- In an air-driven wrist, this sliding rack is pushed by the output pinion and ends each quarter turn against a fixed screw.
- Datum: axis of its 12 mm anodised bore, x = 0 at the pinion's axis in mid-stroke.
- Pinion: 16 teeth, module 1, 20°, shift +0.3; axis 12 mm from the bore's.
- Travel: 6.3 mm each way. The screws' tips stand on the bore axis at x = ±36.8.
- Each end carries a 9 mm buffer, 6 mm long in all, with a soft spigot 5.2 mm across and 3.5 mm long.
- Load: 470 N at a normal landing, 1,200 N at an overload, along the axis.
- The bore's ends are closed but hold no pressure; trapped air must escape.
- The fitter must be able to hold the teeth square from an open end.
- Greased, 5 to 50 °C. Yearly need: 3,000.

The screws, travel and buffers leave 2 × (36.8 − 6.3 − 6) = 49 mm for the rack. It is turned from C45 bar, toothed, induction hardened on the teeth, then ground to 11.92 mm to slide directly in the bore. With no pressure here, it needs neither seals nor guide rings.

One flat, 4.7 mm from the axis, runs from end to end. It forms the tooth tips, lets air pass as the rack moves, and gives the setting key a face to hold the teeth square. That saves a separate slot.

Each end has a socket 5 mm across and 4 mm deep. The buffer's spigot is 0.2 mm larger and grips without glue. The sockets' drill points stop short of the last tooth gap's floor, so they do not break into it.

The part in CadQuery (millimetres):

```python
"""Stop rack."""

from math import pi, radians, tan
import cadquery as cq

AIR_D = 16  # half of it is the height of the cut above the flat
STOP_D = 12  # H8
STOP_Y = -12
DRILL_POINT = 140
MODULE = 1
TEETH = 16
SHIFT = 0.3
PRESSURE_ANGLE = 20
BACKLASH = 0.04  # off each member's teeth
PITCH = pi * MODULE
PITCH_R = MODULE * TEETH / 2
RACK_LINE = PITCH_R + SHIFT * MODULE
RACK_L = 61
RACK_EDGE = 0.5
RACK_GAPS = 13  # more than the stroke needs
STOP_RACK_PLAY = 0.08  # on the diameter
BUFFER_EDGE = 0.3
PAD_T = 4
SOCKET_D = 5
SOCKET_DEPTH = 4
STRIKER_T = 2
STOP_RACK_L = RACK_L - 2 * (PAD_T + STRIKER_T)


def rack_gaps(pitch_line, flat_l):
    """What is cut from a bar along x to give it a flat and teeth that point to +y."""
    slope = tan(radians(PRESSURE_ANGLE))
    tip, root = pitch_line + MODULE, pitch_line - 1.25 * MODULE
    half = lambda y: (PITCH / 2 + BACKLASH) / 2 + (y - pitch_line) * slope
    points = [(-flat_l / 2, tip + AIR_D / 2), (-flat_l / 2, tip)]
    for i in range(RACK_GAPS):
        x = (i - (RACK_GAPS - 1) / 2) * PITCH
        points += [(x - half(tip), tip), (x - half(root), root), (x + half(root), root), (x + half(tip), tip)]
    points += [(flat_l / 2, tip), (flat_l / 2, tip + AIR_D / 2)]
    return cq.Workplane("XY").polyline(points).close().extrude(STOP_D / 2, both=True)


# Its flat runs through: it vents the bore, and the setting key clocks the rack by it
gaps = rack_gaps(-STOP_Y - RACK_LINE, RACK_L)
rack = (
    cq.Workplane("YZ")
    .cylinder(STOP_RACK_L, (STOP_D - STOP_RACK_PLAY) / 2)
    .edges("%CIRCLE")
    .chamfer(RACK_EDGE)
    .cut(gaps)
)

# A socket in each end for the pad
face = STOP_RACK_L / 2
socket = (
    cq.Workplane("XY")
    .polyline(
        [
            (face - SOCKET_DEPTH - SOCKET_D / 2 / tan(radians(DRILL_POINT / 2)), 0),
            (face, 0),
            (face, SOCKET_D / 2 + BUFFER_EDGE),
            (face - BUFFER_EDGE, SOCKET_D / 2),
            (face - SOCKET_DEPTH, SOCKET_D / 2),
        ]
    )
    .close()
    .revolve(360, (0, 0, 0), (1, 0, 0))
)

result = rack.cut(socket).cut(socket.mirror("YZ"))
```
